This part joins a polisher's motor shaft to the bearing of its orbiting pad and balances that pad. Heights count from the bearing's underside: the shaft comes down to a 15 mm shoulder at 18.5 mm, then has a 12 mm pilot 7 mm long and 16 mm of M10 × 1.25 thread with a 5 mm hex socket in its tip, and turns clockwise seen from above at up to 3,550 rpm. The bearing, 25 × 42 × 9 mm, sits 4 mm off the shaft's axis; its inner ring is clamped from below by a cap with two M3 screws 15 mm apart, and a retainer turning with the outer ring reaches up to 12 mm. The orbiting mass is 332 g, or 372 g with a bonnet, to be balanced within 10%; tipping the tool puts 9 N m on the joint, room ends at 60 mm radius and 24 mm height, and we need 60,000 a year.

The block must supply between 1,330 and 1,490 g mm opposite the bearing, so I aim at about 1,410. A 100° fan of 46 mm radius and 5 mm thickness gives roughly 1,750 in steel, and the hub's own offset takes back about 350. The fan's underside lies at 13.5 mm, 1.5 mm over the retainer, as low as I dare, because height adds to the rocking couple.

Pressed and sintered steel suits these stepped, straight-sided levels. The journal is ground to 24.99 mm, so that the bearing slides off for service. Above it a 29.5 mm land touches the inner ring only.

The thread is right-handed, so motor torque tightens it, and a 12 mm bore centres the block on the pilot. Below the journal a 21 mm hexagon, 6 mm long, takes a spanner while a key holds the shaft. The two M3 holes enter its end face, threaded 7 mm deep.

The part in CadQuery (millimetres):

```python
"""Balance block."""

from math import cos, radians, sin
import cadquery as cq

BEARING_BORE = 25
BEARING_W = 9
JOURNAL_D = BEARING_BORE - 0.01
LEAD_IN = 0.5
INNER_LAND = 29.5
THROW = 4
WEIGHT_R, WEIGHT_T, WEIGHT_ANGLE = 46, 5, 100  # balances bearing, cap, plate, pad and a light bonnet
BLOCK_H, HEX_AF, HEX_H, HEX_ROUND = 18.5, 21, 6, 3  # ends in a hexagon for a 21 mm spanner
CAP_THREAD = 7
CAP_SCREWS = [(0, 7.5), (0, -7.5)]
PILOT_D = 12
PILOT_BORE = 9
SHAFT_THREAD = 10


def about_x(points):
    return points + [(x, -y) for x, y in reversed(points) if y]


def weight():
    plane = cq.Workplane("XY", origin=(0, 0, BLOCK_H - WEIGHT_T))
    half = radians(WEIGHT_ANGLE / 2)
    sector = (
        plane.polyline(about_x([(THROW, 8), (-WEIGHT_R * cos(half), WEIGHT_R * sin(half)), (-2 * WEIGHT_R, WEIGHT_R)]))
        .close()
        .extrude(WEIGHT_T)
    )
    return (
        plane.circle(WEIGHT_R)
        .extrude(WEIGHT_T)
        .intersect(sector)
        .union(plane.center(THROW, 0).circle(INNER_LAND / 2).extrude(WEIGHT_T))
        .edges("|Z")
        .filter(lambda e: -WEIGHT_R + 1 < e.Center().x < THROW)
        .fillet(3)
    )


# Its origin lies on the motor's axis, level with the bearing's underside
land = cq.Workplane("XY", origin=(THROW, 0, BEARING_W)).circle(INNER_LAND / 2).extrude(BLOCK_H - BEARING_W)
journal = (
    cq.Workplane("XY", origin=(THROW, 0, 0))
    .circle(JOURNAL_D / 2)
    .extrude(BEARING_W)
    .faces("<Z")
    .edges()
    .chamfer(LEAD_IN)
)
hexagon = (
    cq.Workplane("XY", origin=(THROW, 0, -HEX_H))
    .polygon(6, HEX_AF / cos(radians(30)))
    .extrude(HEX_H)
    .edges("|Z")
    .fillet(HEX_ROUND)
)
part = weight().union(land).union(journal).union(hexagon)

part = (
    part.faces(">Z")
    .workplane(origin=(0, 0, 0))
    .cskHole(PILOT_D, PILOT_D + LEAD_IN, 90, depth=PILOT_BORE)
    .faces(">Z")
    .workplane(offset=-PILOT_BORE, origin=(0, 0, 0))
    .cskHole(SHAFT_THREAD, PILOT_D, 118)  # right-handed, so the motor's torque tightens it
)

screws = cq.Workplane("XY", origin=(THROW, 0, -HEX_H)).pushPoints(CAP_SCREWS)
part = part.cut(screws.circle(2.5 / 2).extrude(CAP_THREAD + 2))
part = part.cut(screws.circle(3 / 2).extrude(CAP_THREAD))  # M3

result = part
```
